This part joins a spectacle front to its folding temple on the +x side, and shows a faceted rose-gold accent beyond the front's corner. 20,000 a year, plus the mirrored hand.

Datum: the front's back, midway between two 1 mm rivets that stand 3.8 mm above and below. The back is hollow (127 mm radius) and slopes rearward by 19.5 degrees going outward. The front's edge is at least 4.7 mm outboard from datum level up to 5.5 mm above; it runs in to 2.7 mm at 5.5 mm below.

The hinge axis is upright, 3.7 mm outboard, 11.0 mm rearward and 0.6 mm up. The temple's barrel is 3 mm across and 1.1 mm thick. Opened, the temple points 5 degrees outward, and its flat 2.3 mm square end must be stopped level with the axis, 1.7 to 4.0 mm outboard of it. It folds inward by 86 degrees.

The screw is M1.4 x 0.3, 3.5 mm long, with a 2 mm head. Worst load: 1.5 N outward, 125 mm behind the axis and 39 mm below the datum.

A foot, a bent arm, two barrels and an ornament in one small piece suit metal injection moulding, here in 316 stainless, coated rose gold. The rivet holes and hinge holes are drilled afterwards, with the barrels in line. The slot between the barrels is moulded 0.1 mm narrow, as sintering can leave it some 0.05 mm out either way, and is then milled to width.

The foot is 5.9 x 10.8 x 1.3 mm and bedded to the hollow back. It reaches 4.3 mm outside the rivets, because a spread temple presses there, and narrows downward with the front's corner.

The arm is 2.6 x 2.2 mm. It carries 1.5 N x 133 mm, or 200 N mm: about 130 MPa inside its 1.2 mm bend. The load's drop adds about 20 MPa. Sintered 316 typically yields at 175 MPa, but only 140 MPa is assured, so a soft batch may yield slightly at the skin of the bend. The whole section gives way only at 140 MPa x 3.7 mm³, or about 520 N mm. A hexagonal knob, cut to a point, stands about 1.1 mm proud of it.

The barrels leave a 1.12 mm slot, so the temple has 0.02 mm of play. The top one is 0.8 mm thick, so the screw can draw it down for friction. The lowest has 1.6 mm for five turns of thread. The solid block beside them is the stop.

The part in CadQuery (millimetres):

```python
"""End piece right."""

import cadquery as cq
from math import asin, cos, degrees, radians, sqrt, tan

CURVE_R, CURVE_X = 131, 20  # base 4; each rim's sphere is centred off the middle
FRONT_T = 4
STUD_X, STUD_Y, STUD_PITCH = 63.7, 7.4, 7.6
FACET_ANGLE = 25
STUD_HOLE = 1.1
FOOT_R, FOOT_T, FOOT_DRAFT, FOOT_BED = 1.6, 1.3, 1, 0.03
FOOT_OUT = 4.3  # the foot bears so far outside the studs, where a spread temple presses it on the front
ARM_W, ARM_H, ARM_Z, ARM_R, ARM_EDGE = 2.6, 2.2, 0.6, 2.5, 0.3
CORNER_X, ARM_BACK, LET_BACK = 5.7, 7.4, 5  # the arm turns rearward here, runs back so far and splays so much
KNOB_AF, KNOB_H, KNOB_AT = 2.5, 2.4, 3.1
BARREL_D, TOP_T, LUG_T, TAPPED_T, FORK_PLAY, SWING_GAP = 3, 0.8, 1.1, 1.6, 0.02, 0.2
BLOCK_L = 2.7
LUG_D = 2.3
LUG_R = 0.7
HINGE_SCREW = 1.4
HINGE_HOLE = 1.45


def pos(x, y, z=0):
    """A shift."""
    return cq.Location((x, y, z))


def rot(x, y, z):
    """Turns about x, then the new y, then the new z."""
    o = (0, 0, 0)
    return cq.Location(o, (1, 0, 0), x) * cq.Location(o, (0, 1, 0), y) * cq.Location(o, (0, 0, 1), z)


def aim(x, y):
    """Pitch and yaw of the front's face at that point."""
    yaw = asin((x - CURVE_X) / CURVE_R)
    return degrees(asin(y / CURVE_R / cos(yaw))), degrees(yaw)


def on_sphere(x, y, depth):
    """The place that is square to the front's face at that point, and so deep under it."""
    pitch, yaw = aim(x, y)
    return CENTRE * rot(-pitch, yaw, 0) * pos(0, 0, CURVE_R - depth)


CENTRE = pos(CURVE_X, 0, -CURVE_R)
YAW = aim(STUD_X, STUD_Y)[1]
STUD_SAG = CURVE_R - sqrt(CURVE_R ** 2 - (STUD_PITCH / 2) ** 2)
STUDS = [on_sphere(STUD_X, STUD_Y, STUD_SAG) * pos(0, s * STUD_PITCH / 2) for s in (1, -1)]
GRIP = FRONT_T - STUD_SAG + FOOT_T - STUD_PITCH / 2 * tan(radians(FOOT_DRAFT))
END_PIECE = on_sphere(STUD_X, STUD_Y, FRONT_T) * rot(0, -YAW, 0) * rot(-90, 0, 0)
ARM_ROOT = rot(0, 0, YAW) * pos(-FOOT_R / 2, ARM_W / 2)
CORNER = pos(CORNER_X, CORNER_X * tan(radians(YAW)) + ARM_W / 2 / cos(radians(YAW)), ARM_Z) * rot(0, 0, -LET_BACK)
SWING_R = BARREL_D / 2 + SWING_GAP
HINGE_W, FORK_W, HINGE_H = SWING_R + LUG_D, LUG_T + FORK_PLAY, LUG_T + 2 * TOP_T
HINGE = CORNER * pos(ARM_W / 2 - HINGE_W, ARM_BACK)


def ball(depth):
    """The sphere that lies so deep under the front's face, with its poles and seam out of the way."""
    place = CENTRE * rot(90, 0, 0) * rot(0, 0, -90)
    return cq.Workplane().sphere(CURVE_R - depth).val().moved(place)


def faceted(across_flats, height, facets):
    """A hexagon, cut to a point."""
    head = cq.Workplane().polygon(6, across_flats / cos(radians(30))).extrude(height)
    waste = (
        cq.Workplane()
        .box(4 * across_flats, 4 * across_flats, 2 * height, centered=(True, True, False))
        .rotate((0, 0, 0), (1, 0, 0), -FACET_ANGLE)
        .translate((0, 0, height))
    )
    for k in range(facets):
        head = head.cut(waste.rotate((0, 0, 0), (0, 0, 1), k * 360 / facets))
    return head


def fork_slot():
    """The room between the two barrels, open inward and rearward."""
    return (
        cq.Workplane()
        .box(20, 20, FORK_W, centered=(False, False, True))
        .translate((SWING_R - 20, -SWING_R, 0))
    )


# arm
side = ARM_W / 2
miter = side * tan(radians(90 - LET_BACK - YAW) / 2)
outer_bend = (CORNER * pos(side, -miter)).toTuple()[0]
inner_bend = (CORNER * pos(-side, miter)).toTuple()[0]
outline = [
    (ARM_ROOT * pos(0, -side)).toTuple()[0],
    outer_bend,
    (CORNER * pos(side, ARM_BACK - 1)).toTuple()[0],
    (CORNER * pos(-side, ARM_BACK - 1)).toTuple()[0],
    inner_bend,
    (ARM_ROOT * pos(0, side)).toTuple()[0],
]
arm = (
    cq.Workplane(origin=(0, 0, ARM_Z - ARM_H / 2))
    .polyline([p[:2] for p in outline])
    .close()
    .extrude(ARM_H)
)
arm = arm.edges("|Z").edges(cq.selectors.NearestToPointSelector(outer_bend)).fillet(ARM_R + side)
arm = arm.edges("|Z").edges(cq.selectors.NearestToPointSelector(inner_bend)).fillet(ARM_R - side)
arm = arm.faces("|Z").edges().fillet(ARM_EDGE)

# foot, drafted both ways from its middle
inner, outer, top = FOOT_R + 0.05, FOOT_OUT + 0.05, STUD_PITCH / 2 + FOOT_R
shield = (
    cq.Sketch()
    .polygon([(-inner, -top), (inner, -top), (outer, 0), (outer, top), (-inner, top), (-inner, -top)])
    .vertices()
    .fillet(FOOT_R)
)
foot = (
    cq.Workplane()
    .moveTo((FOOT_OUT - FOOT_R) / 2, 0)
    .rect(FOOT_R + FOOT_OUT, 2 * FOOT_T)
    .extrude(STUD_PITCH, both=True, taper=FOOT_DRAFT)
    .intersect(cq.Workplane("XZ").placeSketch(shield).extrude(2 * FOOT_T, both=True))
    .rotate((0, 0, 0), (0, 0, 1), YAW)
)

# beds on the front's hollow back
end = arm.union(foot).intersect(ball(FRONT_T + FOOT_BED).moved(END_PIECE.inverse))

block = (
    cq.Workplane()
    .box(HINGE_W, BLOCK_L, HINGE_H, centered=(False, False, True))
    .translate((0, -BLOCK_L, 0))
    .faces(">X")
    .edges("|Y")
    .fillet(LUG_R)
)
low = LUG_T / 2 + TAPPED_T  # the lowest barrel is longer, for its thread
fork = (
    cq.Workplane(origin=(0, 0, -low))
    .circle(BARREL_D / 2)
    .extrude(low + HINGE_H / 2)
    .union(block)
    .cut(fork_slot())
)
end = end.union(fork.val().moved(HINGE))

knob = faceted(KNOB_AF, KNOB_H, 6)
end = end.union(knob.val().moved(CORNER * pos(0, KNOB_AT) * rot(0, 90, 0)))

for s in STUDS:
    drill = cq.Workplane().cylinder(3 * FOOT_T, STUD_HOLE / 2)
    end = end.cut(drill.val().moved(END_PIECE.inverse * s * pos(0, 0, -GRIP)))
for d, way in ((HINGE_HOLE, 1), (HINGE_SCREW, -1)):
    drill = cq.Workplane().cylinder(HINGE_H, d / 2)
    end = end.cut(drill.val().moved(HINGE * pos(0, 0, way * HINGE_H / 2)))

result = end
```
